An aluminium control cabinet of about 35 kg, 724 mm wide and 186 deep, stands at the front end of a robot's steel frame, and needs a floor that also bolts it down. Measure y back from the frame's front end. Rails 40 mm wide run at x = ±390, with M8 threads at y = 20 and 120. A cross tube fills y = 0 to 40 at the same height. All cables but the four antenna leads, which enter at the top, come in from below through a bought nylon plate of 650 x 68 x 6 mm, centred at y = 78 and held from below by M5 screws at x = ±315; its cable field is 595 x 43 mm. Dust and spray must stay out. The shop builds 20 cabinets a year.

One flat plate can be floor, bracket and cable entry together. It is 5052 aluminium, so that the cabinet can be welded to it, and 5 mm thick, so that the M5 screws of the entry plate find thread.

At 820 x 195 mm it reaches the outer edges of both rails and leaves a margin at the cabinet's sides and back for the weld. Four 9 mm holes outside the cabinet's walls take the M8 screws, which can be reached with the cabinet shut.

The opening is 600 x 46 mm, just larger than the cable field, and leaves 11 mm of the entry plate along its long sides to seal on. At 52 mm it would leave 8 mm, hardly more than the 7 mm head of an M4 screw. It takes a lot of metal away, but the front strip rests on the cross tube and the welded cabinet stiffens the rest.

The entry plate's two M5 screws stand 630 mm apart, and alone they would let dust and spray in along its long sides: even clamped at both ends, the nylon plate would sag by about 1 mm under its own 260 g. So the deck has ten M4 threads as well, at x = 0, ±105 and ±210, 28.5 mm to each side of the opening's middle line. Sag goes with the fourth power of the span, and over 105 mm, a sixth of 630, it is 1 / 6⁴, or less than 0.001 mm. The entry plate is drilled 4.5 mm to match, bedded in sealant and held by ten more screws, M4 x 12.

The part in CadQuery (millimetres):

```python
"""Cabinet deck. z = 0 is its underside, on the rails; y runs forward, and the frame's front end lies at y = 1150."""

import cadquery as cq

CLEAR = {3: 3.4, 4: 4.5, 5: 5.5, 6: 6.6, 8: 9, 10: 11, 12: 13.5}  # ISO 273 clearance holes


def grid(xs, ys):
    return [(x, y) for x in xs for y in ys]


def pair(half):
    return (-half, half)


TUBE_W = 40
RAIL_X = 390
RAIL_Y = (-1000, 1150)
DECK = 5
DECK_BACK = 955
DECK_SCREWS_Y = (1030, 1130)
ENTRY_Y = 1072
ENTRY = (600, 46)
ENTRY_EARS = 315
ENTRY_SCREWS = grid((-210, -105, 0, 105, 210), pair(28.5))  # M4, from the opening's middle: they press the entry plate's long sides to the deck

DECK_SCREWS = grid(pair(RAIL_X), DECK_SCREWS_Y)

entry = (
    cq.Workplane("XY", origin=(0, ENTRY_Y, 0))
    .rect(*ENTRY)
    .extrude(DECK)
    .edges("|Z")
    .fillet(6)
)

result = (
    cq.Workplane("XY", origin=(0, DECK_BACK, 0))
    .box(2 * RAIL_X + TUBE_W, RAIL_Y[1] - DECK_BACK, DECK, centered=(True, False, False))
    .edges("|Z")
    .fillet(10)
    .cut(entry)
    .faces(">Z")
    .workplane(origin=(0, 0, DECK))
    .pushPoints(DECK_SCREWS)
    .hole(CLEAR[8])
    .faces(">Z")
    .workplane(origin=(0, ENTRY_Y, DECK))
    .pushPoints([(x, 0) for x in pair(ENTRY_EARS)])
    .hole(5)
    .faces(">Z")
    .workplane(origin=(0, ENTRY_Y, DECK))
    .pushPoints(ENTRY_SCREWS)
    .hole(4)
)
```
